Where a taping machine pulls its tape, the front edge needs a rolling support that idles with the tape and moves sideways with the front rail. Pockets up to 30 mm deep hang just inside the rail, so nothing may reach past the rail's inner face; counted outward from that face, the rail has a recess 61 mm in diameter and 7 mm deep, then a 24 mm passage to its back at 25 mm, where two ball bearings 12 × 28 × 8 mm sit side by side from 25 to 41 mm in a seat that ends at 44 mm. The axis lies 28.5 mm below the tape, a rubber roller presses the tape down with up to 20 N, and alcohol is used here daily; yearly need 150.

A through shaft is ruled out: a 12 mm one on this axis would have its top 28.5 − 6 = 22.5 mm below the tape, in the way of 30 mm pockets. So the wheel carries its own stub and is held from one side.

Wheel and stub are turned from one piece of 303 and ground, which keeps the rim true to the bearings without a joint. Stainless steel can run bare against tape and alcohol.

The rim is 57 mm across, which brings its top level with the tape, and 5 mm wide. It clears the recess by 2 mm all round. A 21 mm hub leads through the passage. Its last millimetre is a 16 mm nose that touches only the bearing's inner ring. The 12 mm stub ends flush with the seat, and a circlip behind the second bearing holds it.

The overhang loads the first bearing with 20 N × 34.5 / 8 = 86 N, little for its size.

The part in CadQuery (millimetres):

```python
"""Driven wheel. Carries the tape's front edge on a stub of its own, so that no shaft crosses the pockets' way. Origin: on the axis, in the rail's inner face."""

import math
import cadquery as cq

CLIP_ROOT, CLIP_W = 11.5, 1.1  # circlip groove of a 12 mm shaft, DIN 471
HOLE_PITCH = 4
RAIL_W = 25
PINS = 45
TAPE_T = 0.3
WHEEL_D = round(PINS * HOLE_PITCH / math.pi - TAPE_T, 1)
WHEEL_HUB_D = 21
FEED_D = 12
WHEEL_STEPS = ((WHEEL_D, 5), (WHEEL_HUB_D, RAIL_W - 1), (16, RAIL_W))  # rim, hub and the nose that bears on the bearing
FRONT_BEARING_L = 16
BEARING_WALL = 3


def stepped(start, *steps, ends=(0.5, 0.5)):
    """A turned piece: from z = start, each step is a diameter and the z where it ends. Both ends are chamfered."""
    points, z = [(0, start)], start
    for d, end in steps:
        points += [(d / 2, z), (d / 2, end)]
        z = end
    points.append((0, z))
    return (
        cq.Workplane("XZ")
        .polyline(points)
        .close()
        .revolve(360, (0, 0), (0, 1))
        .faces("<Z")
        .edges()
        .chamfer(ends[0])
        .faces(">Z")
        .edges()
        .chamfer(ends[1])
    )


clip = RAIL_W + FRONT_BEARING_L
result = stepped(0, *WHEEL_STEPS, (FEED_D, clip), (CLIP_ROOT, clip + CLIP_W), (FEED_D, clip + BEARING_WALL), ends=(0.1, 0.5))
```
